Inside a welding robot's forearm, a torch cable (16 mm) and a motor bundle (7.5 mm) pass through a steel sleeve that rolls ±150° round them, and they must never rub on steel. The sleeve has a 32 mm bore and is 106.5 mm long. Taking its front face as datum, a recess 46 mm across continues 1.5 mm forward and is closed there by the fork's flat face, which has a 40 mm opening. The cable's 17.5 mm plug is drawn through at each change, past the bundle. The place is dry, and can be reached only with the fork off. 300 a year.

The cables need something smooth to slide on that costs little bore. Acetal slides well without grease and turns cleanly, so the liner is turned from acetal tube.

The outside is 31.9 mm, to slip into the 32 mm sleeve, and the bore is 30 mm. Cable and bundle side by side take 23.5 mm, and the plug beside the bundle 25 mm. The wall of 0.95 mm is enough because the steel backs it all the way.

A collar at the front, 45.8 mm across and 1.5 mm thick, fills the recess. The fork's face traps its rim outside the 40 mm opening, so the liner needs no glue or screws. At the rear the liner stands 0.5 mm out of the sleeve, and the cables meet plastic instead of the steel edge. Both mouths are chamfered, the front one by 1.2 mm, where the plug comes in.

The part in CadQuery (millimetres):

```python
"""Sleeve liner. z points forward: the steel sleeve's front face lies at z = 17.5, the fork's face at z = 19."""

import cadquery as cq

ROLL_SHAFT_L = 19
SLEEVE_REAR, SLEEVE_BORE, SLEEVE_FACE, LINED_BORE = -89, 32, 17.5, 30

rear = SLEEVE_REAR - 0.5
bore_r = LINED_BORE / 2
outer_r = (SLEEVE_BORE - 0.1) / 2
flange_r = 45.8 / 2

# (r, z) corners of the turned section, chamfers included
SLEEVE_LINER = [
    (bore_r, rear + 0.4),
    (bore_r + 0.4, rear),
    (outer_r - 0.2, rear),
    (outer_r, rear + 0.2),
    (outer_r, SLEEVE_FACE),
    (flange_r, SLEEVE_FACE),
    (flange_r, ROLL_SHAFT_L),
    (bore_r + 1.2, ROLL_SHAFT_L),
    (bore_r, ROLL_SHAFT_L - 1.2),
]

liner = (
    cq.Workplane("XZ")
    .polyline(SLEEVE_LINER)
    .close()
    .revolve(360, (0, 0, 0), (0, 1, 0))
)

result = liner
```
